In each pole of a 100 A switch, two copper blades grip a fixed contact at either end. We need the spring that presses one blade on, with about 30 N at each end. It must still press after 0.5 mm of wear.

Take the middle plane between the blades as datum, with the rivet's axis at its centre. With the switch on, the blade's back lies 3.5 mm from that plane. A rivet passes through the blades' centre. Its shoulder stands 4.7 mm from the plane, and a 2 mm tenon beyond it holds the spring. The fixed contacts lie under the blade from 17 to 26 mm each side of the rivet.

The pack sits in a carrier's slot, 11.5 mm wide. From 13 mm outward it turns through a gap that leaves 5.5 mm on each side of the plane.

The spring works in a closed cabinet at 40 °C, beside copper that carries the current, for 20,000 cycles. We use 300,000 a year.

A single leaf held at its middle presses both ends of the blade, so one part does for two contacts. I make it from 0.8 mm stainless spring strip, 11.2 mm wide to fit the slot, in a progressive die.

The middle 8 mm is flat and sits on the rivet's shoulder. From there both arms slope 3.7 degrees toward the blade. They bridge the 1.2 mm between shoulder and blade and touch it 22.5 mm from the rivet, over the fixed contacts.

That is the shape as fitted. Free, each arm is bent 3.8 degrees further, which is 1.23 mm at the tip. The force is 3 x 190,000 x 0.478 x 1.23 / 22.5³ = 29 N. After 0.5 mm of wear, 0.73 mm of deflection is left, or about 17 N.

The stress is highest across the 2.2 mm rivet hole: 30 x 22.5 / 0.96 = 700 MPa, against about 1,100 for this strip. The bends have a 6 mm inside radius.

The model, in CadQuery:

```python
"""Leaf spring. Its back is at z = 0, under the rivet's head; its tips press on the blade over the fixed contacts."""

from math import cos, radians, sin, tan
import cadquery as cq

WAIST_W = 11.2
LEAF_W, LEAF_T, LEAF_FLAT, LEAF_REACH, LEAF_R, LEAF_HOLE = WAIST_W, 0.8, 4, 22.5, 6, 2.2
LEAF_ANGLE = 3.7

angle = radians(LEAF_ANGLE)
rise = (LEAF_REACH - LEAF_FLAT) * tan(angle)
back_r = LEAF_R + LEAF_T
bend_x = LEAF_FLAT - back_r * tan(angle / 2)  # the bend's centre is at (bend_x, back_r)

leaf = (
    cq.Workplane("XZ", origin=(0, LEAF_W / 2, 0))
    .lineTo(bend_x, 0)
    .tangentArcPoint((bend_x + back_r * sin(angle), back_r - back_r * cos(angle)), relative=False)
    .lineTo(LEAF_REACH, rise)
    .lineTo(LEAF_REACH - LEAF_T * sin(angle), rise + LEAF_T * cos(angle))
    .lineTo(bend_x + LEAF_R * sin(angle), back_r - LEAF_R * cos(angle))
    .tangentArcPoint((bend_x, LEAF_T), relative=False)
    .lineTo(0, LEAF_T)
    .close()
    .extrude(LEAF_W)
    .mirror("YZ", union=True)
)
leaf = leaf.faces("<Z").workplane(origin=(0, 0, 0)).hole(LEAF_HOLE)

result = leaf
```
